This ring holds the window on a round gas gauge, and a fitter must open and close it by hand.

Depths are measured back from the front of the glass with the ring closed; the glass is 96 mm across.
- **Case rim:** 99.8 mm across, 0.76 mm thick, rear face at 5.8 mm. Six equal lugs of 36° are separated by 24° notches with floors on 97.4 mm.
- **Behind the rim:** the case necks to 91 mm, then is back at 99 mm by 15.4 mm. Hide the neck.
- **Gasket round the glass:** 98.2 mm across; don't touch it.

Closing must push the glass back 0.5 mm into its gasket, which then pushes forward with about 140 N and must not unwind the ring. Keep 80 mm of dial visible and stay within 115 mm overall. It works outdoors and in boiler houses, unpainted. We need 8,000 a year.

Hand closing against 140 N, with no unwinding, settles the shape. I draw the ring from 0.46 mm 316 sheet, pierce an 85.6 mm opening and indent six ribs last, so the drawing tools meet no undercut.

- **Hook:** each rib stands in far enough to catch 0.66 mm of the rim, yet passes the notch floor with 0.54 mm to spare. It clears the gasket by 0.14 mm.
- **Twist:** a slanted lead-in draws the ring back. The lug then rests on about 3 mm of level land, where 23 N per rib has no slope to push down. A steeper rise meets the lug's end and stops the turn.
- **Fit:** the skirt's bore is 100.1 mm, 0.14 mm clear of the rim a side.
- **Cover:** the skirt is 17 mm long and ends where the case is back at 99 mm, hiding the neck.
- **Lip:** it is set back 1.1 mm from the ring's face to press on the glass.

CAD program (CadQuery, mm):

```python
"""Bayonet ring. Its face lies on z = 0, 1.56 mm in front of the glass.

GLASS_Z, RIM_Z and RIB_Z are heights from the case's back, which lies DEPTH behind that face.
"""

from math import cos, radians, sin, sqrt, tan
import cadquery as cq

DEPTH = 49
CASE_T = 0.76
RIM_D = 99.8
RING_D, RING_W, RING_RADII = 101, 17, [2.6, 1.5, 1]
OPENING_D, LIP_D, LIP_DROP, LIP_LAND = 85.6, 89.2, 1.1, 0.5
RIBS, RIB_FIRST, RIB_ENDS = 6, 30, [(-9.5, 39.5), (8.5, 45.2)]  # each end's place across the skirt, and its height from the case's back
RIB_LAND, RIB_BEND = (-6.5, -2.5), 3  # level stretch on which the shut ring rests, so that it can't unwind
RING_T = 0.46
RIB_DEPTH = 0.8
RIB_R = 1
GLASS_T = 3
GASKET_T = 2.5
GASKET_SQUEEZE = 0.5
GLASS_Z = DEPTH - LIP_DROP - RING_T - GLASS_T
RIM_Z = GLASS_Z - GASKET_T + GASKET_SQUEEZE - CASE_T
RIB_PATH_R = RING_D / 2 + RIB_R - RIB_DEPTH
RIB_Z = RIM_Z - sqrt((RIB_R + RING_T) ** 2 - (RIB_PATH_R - RIM_D / 2) ** 2)


def straights(corners, radii):
    """The ends of each straight stretch of a polyline whose inner corners are rounded."""
    points = [cq.Vector(*corner) for corner in corners]
    ways = [(b - a).normalized() for a, b in zip(points, points[1:])]
    trims = [0, *[r * tan(u.getAngle(v) / 2) for r, u, v in zip(radii, ways, ways[1:])], 0]
    return [
        (a + way * first, b - way * last)
        for a, b, way, first, last in zip(points, points[1:], ways, trims, trims[1:])
    ]


def trace(sketch, stretches):
    """Draw straight stretches joined by tangent arcs, from the start of the first."""
    end = stretches[0][1]
    sketch = sketch.lineTo(end.x, end.y)
    for start, end in stretches[1:]:
        sketch = sketch.tangentArcPoint(start, relative=False).lineTo(end.x, end.y)
    return sketch


def pressed(thickness, radii, *corners):
    """A round pressing, from the (r, z) corners of one face and their radii; the sheet lies to their left."""
    front = straights(corners, radii)
    back = []
    for start, end in reversed(front):
        way = (end - start).normalized()
        left = cq.Vector(-way.y, way.x) * thickness
        back.append((end + left, start + left))
    profile = trace(cq.Workplane("XZ").moveTo(front[0][0].x, front[0][0].y), front)
    profile = trace(profile.lineTo(back[0][0].x, back[0][0].y), back).close()
    return profile.revolve(360, (0, 0, 0), (0, 1, 0))


RING = [(RING_D / 2, -RING_W), (RING_D / 2, 0), (LIP_D / 2, 0), (OPENING_D / 2 + LIP_LAND, -LIP_DROP), (OPENING_D / 2, -LIP_DROP)]


def ring_cup():
    """The ring before its ribs are indented; its face lies on z = 0."""
    return pressed(RING_T, RING_RADII, *RING)


def rib(radius, beyond=0):
    """A round bead on the skirt at +X: lead-in, level land, and the steep rise that ends the twist."""
    corners = [RIB_ENDS[0], *[(y, RIB_Z) for y in RIB_LAND], RIB_ENDS[1]]
    start, *land, end = [cq.Vector(y, z - DEPTH) for y, z in corners]
    start = start + (start - land[0]).normalized() * beyond
    end = end + (end - land[1]).normalized() * beyond
    stretches = straights([p.toTuple() for p in (start, *land, end)], [RIB_BEND, RIB_BEND])
    flat = trace(cq.Workplane("YZ").moveTo(start.x, start.y), stretches).wire().val()
    x, y = RIB_PATH_R * cos(radians(RIB_FIRST)), RIB_PATH_R * sin(radians(RIB_FIRST))
    skirt = (
        cq.Workplane("XY")
        .moveTo(x, -y)
        .threePointArc((RIB_PATH_R, 0), (x, y))
        .close()
        .extrude(-RING_W)
        .faces("%CYLINDER")
        .val()
    )
    path = flat.project(skirt, cq.Vector(1, 0, 0))
    along = path.tangentAt(0)
    outward = along.cross(cq.Vector(0, 0, 1))
    return (
        cq.Workplane(cq.Plane(path.positionAt(0), outward, along))
        .circle(radius)
        .sweep(path, transition="transformed")
    )


ridge, groove = rib(RIB_R + RING_T, RING_T), rib(RIB_R)
places = cq.Workplane("XY").polarArray(0, RIB_FIRST, 360, RIBS)
ridges = (
    cq.Workplane("XY")
    .circle(RING_D / 2 - RING_T / 2)
    .extrude(-RING_W)
    .intersect(places.eachpoint(ridge.val(), True))
)

result = (
    ring_cup()
    .union(ridges)
    .cut(places.eachpoint(groove.val(), True))
)
```
